Part: the holder that ties an action camera to the tilt motor of a drone's gimbal. Quantity: 20 a year.

Use the camera's middle as datum, x backward, y along the tilt axis, z up. The body is 21 x 59 x 41 mm in x, y and z, and 82 g with its lens. The lens barrel, 23 mm in diameter, leaves the front at y = -14, z = 5. The motor is 40 mm across; its face lies at y = -37 and has four M3 threads on a 19 mm circle, on the diagonals.

The camera must come out without undoing the motor. A flat clamp with a foam pad will shut the end at y = 31, with two 2.9 mm tapping screws at x = 14.5, z = ±15. An inertial sensor board, 22 x 15 mm, stands behind the camera at x = 16.5 on two 2.2 mm screws at z = ±8. Stay within 33 mm of the tilt axis, as the gimbal's arm passes there. The camera gets warm.

The camera slides in along the tilt axis, so the cradle is a channel with its floor on the motor. It is sintered in PA12, light and free of tooling, and printed with the open front up.

Walls are 2 mm, with 0.3 mm of play in front of the body, above it and below it. The front is open for the lens, except for a 2 mm lip above and below. The 37 mm between the lips lets the barrel slide through, and the lips stop the camera from falling forward.

A 40 mm disc meets the motor. Its four screws have their heads sunk in 6.2 mm pockets over 4 mm of nylon, so the camera sits flat over them. They are reached down the empty channel.

Two lugs at the open end carry 2.3 mm pilot holes, 10 mm deep, for the clamp. Behind the camera, two small bosses hold the sensor board clear of the wall, and two windows of 18 x 20 mm let heat out. The channel's back corners are about 26 mm from the axis, inside the 33 mm.

The part in build123d (millimetres):

```python
"""Cradle. A channel about the camera's middle. The camera slides in from its far end, behind two lips."""

import math
from build123d import *

CLEAR_M3 = 3.4
PILOT = 2.3
SMALL_PILOT = 1.7
GIMBAL_D = 40
GIMBAL_L = 24
GIMBAL_PCD = 19
GIMBAL_WALL = 4
TILT_FACE = -61
CAMERA = (21, 59, 41)
CRADLE_WALL = 2
CRADLE_LIP = 2
CRADLE_PLAY = 0.3
CRADLE_END = 31
CRADLE_LUGS = [(14.5, -15), (14.5, 15)]
STEADY_SCREWS = (-8, 8)
STEADY_X = 16.5
UP, DOWN = (Align.CENTER, Align.CENTER, Align.MIN), (Align.CENTER, Align.CENTER, Align.MAX)


def polar(r, angle):
    return r * math.cos(math.radians(angle)), r * math.sin(math.radians(angle))


def cross(pcd):
    """Four holes on a circle, on its diagonals."""
    return [polar(pcd / 2, 45 + 90 * k) for k in range(4)]


def back_from(y):
    """A sketch plane with x across and z up, from which an extrusion runs toward -y."""
    return Plane.XZ.offset(-y)


def cradle_section(lugs):
    deep, _, high = CAMERA
    with BuildSketch() as section:
        with Locations((-CRADLE_PLAY / 2, 0)):
            RectangleRounded(deep + CRADLE_PLAY + 2 * CRADLE_WALL, high + 2 * (CRADLE_PLAY + CRADLE_WALL), 2)
        if lugs:
            with Locations(*CRADLE_LUGS):
                Circle(3.5)
    return section.sketch


deep, wide, high = CAMERA
face = TILT_FACE + GIMBAL_L
with BuildPart() as cradle:
    for lugs, length in ((False, CRADLE_END - face), (True, 10)):
        with BuildSketch(back_from(CRADLE_END)):
            add(cradle_section(lugs))
        extrude(amount=length)
    with BuildSketch(back_from(-wide / 2 - 1)):
        Circle(GIMBAL_D / 2)
    extrude(amount=-wide / 2 - 1 - face)
    with BuildSketch(back_from(CRADLE_END)), Locations((deep / 2, 0)):
        Rectangle(deep + CRADLE_PLAY, high + 2 * CRADLE_PLAY, align=(Align.MAX, Align.CENTER))
        Rectangle(2 * deep, high - 2 * CRADLE_LIP, align=(Align.MAX, Align.CENTER))
    extrude(amount=CRADLE_END + wide / 2, mode=Mode.SUBTRACT)
    with BuildSketch(Plane.YZ.offset(deep / 2)), Locations((-15, 0), (15, 0)):
        RectangleRounded(18, 20, 4)
    extrude(amount=CRADLE_WALL, mode=Mode.SUBTRACT)
    with Locations(*[Pos(STEADY_X, 0, z) * Rot(0, 90, 0) for z in STEADY_SCREWS]):
        Cylinder(2.75, STEADY_X - deep / 2, align=DOWN)
        Cylinder(SMALL_PILOT / 2, STEADY_X - deep / 2, align=DOWN, mode=Mode.SUBTRACT)
    with Locations(Pos(0, face + GIMBAL_WALL, 0) * Rot(-90, 0, 0)), Locations(*cross(GIMBAL_PCD)):
        Cylinder(CLEAR_M3 / 2, GIMBAL_WALL, align=DOWN, mode=Mode.SUBTRACT)
        Cylinder(3.1, CRADLE_END - face, align=UP, mode=Mode.SUBTRACT)
    with Locations(*[Pos(x, CRADLE_END, z) * Rot(-90, 0, 0) for x, z in CRADLE_LUGS]):
        Hole(PILOT / 2, 10)

result = cradle.part
```
